An M2 screw holds a rod's pivot to the ear of a hobby servo, but the ear's hole is far too big for it. Design the piece between the ear and the nut.

- Take the ear's nut-side face as the datum. The ear is glass-filled nylon, 2.5 mm thick.
- The hole is 4.4 mm across, with a gap of up to 3.4 mm to the ear's edge.
- From the other face a metal spigot reaches in to mid-thickness, 1.25 mm from the datum. The two must meet, so that tightening does not crush the nylon.
- The nut is 4 mm across flats.
- The servo's case wall stands 4.5 mm from the hole's axis.
- The pivot is pulled sideways with up to 50 N, 4.1 mm beyond the far face.
- The screw has 3 mm to spare for this part's thickness outside the ear.
- Eighty a year.

A nut 4 mm across flats would catch the edge of a 4.4 mm hole only by its corners, about 0.1 mm each, so the part needs a flange to carry it and a spigot to centre the screw. Both are round, and the part is turned from C360 brass in one simple profile.

The flange is 6 mm across and 0.6 mm thick. It overlaps the hole's edge by 0.8 mm except toward the open side, leaves 1.5 mm to the case wall and uses little of the screw.

The spigot is 4.35 mm across. That leaves 0.05 mm to slip in by hand, and it cannot escape through the 3.4 mm gap. At 1.25 mm long it just reaches the opposite spigot, so the screw's force runs through brass and the nylon is only held between the flanges.

The bore is 2.1 mm for the M2 screw. A 0.3 mm chamfer on the spigot's end helps it find the hole.

The model, in OpenSCAD:

```openscad
// Ear bush.

$fn = 96;

ear_t = 2.5;
ear_hole = 4.4;
bush_d = 6;
bush_flange = 0.6;
bush_spigot_d = ear_hole - 0.05;
bush_spigot_l = ear_t / 2;
bush_bore = 2.1;
bush_chamfer = 0.3;

// Radius and height from the spigot's end to the top; the flange bears on the ear at z = 0.
module bush_profile() {
    spigot = bush_spigot_d / 2;
    polygon([
        [bush_bore / 2, -bush_spigot_l],
        [spigot - bush_chamfer, -bush_spigot_l],
        [spigot, bush_chamfer - bush_spigot_l],
        [spigot, 0],
        [bush_d / 2, 0],
        [bush_d / 2, bush_flange],
        [bush_bore / 2, bush_flange]
    ]);
}

rotate_extrude() bush_profile();
```
